Inside the mast of a seabed drilling rig a crosshead runs up and down between two 12 mm side plates. Each plate needs a guide for the crosshead's bronze shoe. The plate has five 6.6 mm holes in a vertical line, 270 mm apart. With the lowest as datum, the middle of the 70 mm long shoe travels from 15 to 1,045 mm. The shoe has a groove 20.5 mm wide, whose floor stands 8.25 mm from the plate. Drag in the crosshead's rope sheaves presses the ends of each shoe sideways with 1.4 kN. Ten guides a year must run in seawater and mud.

Bright flat bar of stainless steel 316, 20 by 8 mm, already has the finish and accuracy that a bronze shoe needs. It is only sawn, drilled and tapped. In the groove it leaves 0.5 mm across and 0.25 mm in depth, so that grit can pass.

The shoe's ends sweep from -20 to 1,080 mm. The rail reaches from -40 to 1,120 mm, a length of 1,160 mm, so the shoe never runs off it.

Five M6 threads go right through, and the screws enter from outside the mast. No screw head stands in the shoe's way, and the rail can be changed. The screws must not be longer than plate and rail together, 20 mm, or their tips would scrape the groove. A stock M6 x 20 screw may be 0.4 mm over length, more than the 0.25 mm left in depth, so a 1.6 mm washer goes under each head. That leaves 6.4 mm of thread in the rail, still more than the screw's diameter.

The part in CadQuery (millimetres):

```python
"""Crosshead rail: x runs up it from its lower end, 40 mm below the datum, the lowest hole; z = 0 lies against the mast's plate."""

import cadquery as cq

CROSS_RAIL = (1160, 20, 8)
CROSS_RAIL_SCREWS = [40 + 270 * k for k in range(5)]


def make_strip(length, width, thickness, openings=(), d=0):
    """A rectangular plate from the origin in x, centred in y."""
    strip = cq.Workplane("XY").box(length, width, thickness, centered=(False, True, False))
    if openings:
        holes = cq.Workplane("XY").pushPoints(openings).circle(d / 2).extrude(thickness)
        strip = strip.cut(holes)
    return strip


result = make_strip(*CROSS_RAIL, [(z, 0) for z in CROSS_RAIL_SCREWS], 6)
```
